Two control valves on our spray gun each need a bush that screws into the aluminium gun body and carries the stem of a knob. That makes 40,000 a year.

Heights are from the spot face on the gun, outward positive, with the stem open. The port is M12x1, threaded 10 mm deep; the smaller of the two spot faces is slightly sunk and 14.5 mm across. The stem has an M6x0.75 thread and its relief up to 4.0 mm, then a 6.9 mm shank. Its O-ring has 1.5 mm cord in a groove 4.6 mm in diameter, centred at 7.3 mm. A 9 mm clip on the stem must stop against your part at -8 mm. The knob's underside is at 16 mm. Closing moves the stem 3 mm inward.

Inside there is air at up to 12 bar. The stem must not leak, and a common spanner must fit.

The bush is a running thread, a seal bore and a spanner hexagon in one, so it suits an automatic lathe fed with hexagon bar. Brass C360 cuts fast and runs well against an aluminium stem. Chrome protects it.

The M12 thread ends at -8 mm, where its end face is the stop for the clip. A thread sealant closes the joint to the gun.

The seal bore is 7 mm, which squeezes the O-ring's 1.5 mm cord into 1.2 mm, or 20%. It runs from 10.5 mm down to 0.5 mm. When the stem is in, its shoulder stands at 1.0 mm, still 0.5 mm clear of the bore's floor. Below that, 8.5 mm of M6 thread carries the 46 N that 12 bar puts on the stem.

The hexagon is 14 mm, with corners of 16.2 mm that would foul the spot face. The first 4.5 mm is therefore round, 13.8 mm across. The top at 10.5 mm leaves 2.5 mm under the closed knob.

CAD program (CadQuery, mm):

```python
"""Valve body."""

import math
import cadquery as cq

VALVE_THREAD = (12, 1)
STEM_THREAD = (6, 0.75)
RELIEF = 1.6
EDGE = 0.4
HEX, VALVE_IN, VALVE_NECK, VALVE_OUT = 14, 8, 4.5, 10.5
STEM_D = 7
VALVE_BORE_L = 10


def profile(*corners):
    """Half the section of a round piece, through (diameter, z)."""
    return cq.Workplane("XZ").polyline([(d / 2, z) for d, z in corners]).close()


def root(thread):
    """Diameter of the relief behind a male thread."""
    return round(thread[0] - 1.4 * thread[1], 1)


def corners_of(across):
    return across / math.cos(math.radians(30))


thread, corners = VALVE_THREAD[0], corners_of(HEX)
valve = profile(
    (STEM_THREAD[0], -VALVE_IN),
    (thread - 2 * 0.7, -VALVE_IN),
    (thread, -VALVE_IN + 0.7),
    (thread, -RELIEF),
    (root(VALVE_THREAD), -RELIEF),
    (root(VALVE_THREAD), 0),
    (HEX - 0.2, 0),
    (HEX - 0.2, VALVE_NECK),
    (corners, VALVE_NECK + 0.7),
    (corners, VALVE_OUT - 0.7),
    (HEX - 0.2, VALVE_OUT),
    (STEM_D + 2 * EDGE, VALVE_OUT),
    (STEM_D, VALVE_OUT - EDGE),
    (STEM_D, VALVE_OUT - VALVE_BORE_L),
    (STEM_THREAD[0], VALVE_OUT - VALVE_BORE_L),
).revolve(360, (0, 0, 0), (0, 1, 0))

chips = cq.Workplane("XY").circle(HEX).polygon(6, corners).extrude(VALVE_OUT)
valve = valve.cut(chips)

result = valve
```
